Datum: the lifter's centre, on the foot plate's top face; x to port, y aft.

- Purpose: a wet shaft through the dry cabin of a survey boat, in which the sonar lifter moves.
- It joins two aluminium plates of 160 × 400 mm, whose facing sides are 139.4 mm apart.
- Moving inside: guide blocks 72 × 336 mm, and metal flags that reach x 48.5.
- Fixed inside: two rubber buffers, 66 mm across, at y ±132.
- Starboard: a gearmotor's 14 mm shaft enters at y -24, 77.5 mm up. Its 90 mm round aluminium flange sits on the outside. Lifting force up to 660 N.
- Port: two M12 × 1 sensors screw in at y -50, 97.5 mm up, and at y -7, 57.5 mm up.
- Salt water inside, electronics outside.
- 40 a year.

Water must stay inside, so I want as few seams as possible. A box section would have none along its sides, but this size isn't stocked, and 40 trunks take only 5.6 m a year, too little for a die of its own. Two seams are the price: two channels, 360 mm wide with 60 mm legs, are bent from 4 mm 6061-T4 sheet to a 10 mm inner radius and welded together down the middle of the short sides, clear of every hole. The box is 139.4 mm high; it is welded to the end plates and to the motor's flange, then anodised.

The section is 120 × 360 mm with a 4 mm wall. Inside, that leaves 112 × 352 mm: 20 mm beside the guide blocks, 8 mm at their ends and 7.5 mm beyond the flags. Outside, the end plates stand out 20 mm all round, which gives room for the welds.

Flat walls also suit the fittings. The gearmotor's flange lies flush on one side, over a 22 mm hole that clears the shaft by 4 mm all round. On the other side the wall gives each sensor's fine thread four turns.

CAD program (OpenSCAD, mm):

```openscad
// Trunk.

$fn = 96;

WALL = 5;
POD_FLOOR_Z = 678;
WELL_Z = 840;
T30 = 3.04;
T95 = 9.53;
STROKE = 500;
BLOCK_SCREWS = [-60, -7];
TRUNK = [120, 360];
TRUNK_WALL = 4;
TRUNK_R = 10;
FOOT_PLATE_Z = POD_FLOOR_Z + WALL;
TRUNK_Z = [FOOT_PLATE_Z + T95, WELL_Z - WALL - T30];
PINION_Y = -24;
PINION_Z = 770;
FLAGS = [[-50, 790], [BLOCK_SCREWS[1], 1250]];
LIMITS = [FLAGS[0], FLAGS[1] - [0, STROKE]];

// A hole down the z axis, from above the face to its depth.
module bore(d, depth, above = 1) {
    translate([0, 0, -depth])
        cylinder(d = d, h = depth + above);
}

module rounded_rectangle(size, r) {
    offset(r = r)
        square([size[0] - 2 * r, size[1] - 2 * r], center = true);
}

TRUNK_HOLE = [for (size = TRUNK) size - 2 * TRUNK_WALL];

module trunk() {
    difference() {
        linear_extrude(height = TRUNK_Z[1] - TRUNK_Z[0])
            difference() {
                rounded_rectangle(TRUNK, TRUNK_R + TRUNK_WALL);
                rounded_rectangle(TRUNK_HOLE, TRUNK_R);
            }
        translate([-TRUNK[0] / 2, PINION_Y, PINION_Z - TRUNK_Z[0]])
            rotate([0, -90, 0])
                bore(22, 6);
        for (p = LIMITS)
            translate([TRUNK[0] / 2, p[0], p[1] - TRUNK_Z[0]])
                rotate([0, 90, 0])
                    bore(12, 6);
    }
}

trunk();
```
